Two hand knobs clamp a target post inside a 45 mm square steel socket, and this part gives them their threads. The socket has 2 mm walls, 4 mm outside corner radii and a height of 110 mm above its foot. The knobs' M6 studs enter the front face on its centre line, 24 and 92 mm above the foot, through 8 mm clearance holes. Each stud is 12 mm long and must cross the socket's wall and a 1 mm gap to reach the post. Tightened at 2.5 N m, a knob pushes with about 2.1 kN, and users do this at every target change. One per robot, 100 a year, indoors.

A 2 mm socket wall holds only two turns of M6 thread, too few for 2.1 kN and frequent use. A 6 mm mild steel plate on its front gives a full diameter of thread.

The studs still reach: plate, wall and gap take 6 + 2 + 1 = 9 mm of their 12 mm, so each knob stops 3 mm short of the plate and can tighten.

The plate is 37 mm wide, exactly the flat between the socket's corner radii, so its whole back bears on the wall. It runs from 4 mm above the foot, clear of the weld there, to the socket's top edge. One long plate keeps both threads in line and stiffens the wall between them, which two separate bosses would not. It is laser cut with 2 mm corner radii and tapped flat, before welding.

The model, in FreeCAD:

```python
"""Knob plate."""

import FreeCAD as App
import Part
from FreeCAD import Vector

SOCKET = 45
SOCKET_R = 4
SOCKET_H = 110
KNOB_Z = (24, 92)
KNOB_STUD = 6
KNOB_PLATE_W, KNOB_PLATE_T, KNOB_PLATE_Z = SOCKET - 2 * SOCKET_R, 6, 4  # the socket's tapped front

plate = Part.makeBox(
    KNOB_PLATE_W, SOCKET_H - KNOB_PLATE_Z, KNOB_PLATE_T, Vector(-KNOB_PLATE_W / 2, KNOB_PLATE_Z, 0)
)
corners = [e for e in plate.Edges if e.BoundBox.ZLength > KNOB_PLATE_T / 2]
plate = plate.makeFillet(2, corners)
for z in KNOB_Z:
    plate = plate.cut(Part.makeCylinder(KNOB_STUD / 2, KNOB_PLATE_T + 2, Vector(0, z, -1)))  # tapped

result = plate
Part.show(result)
```
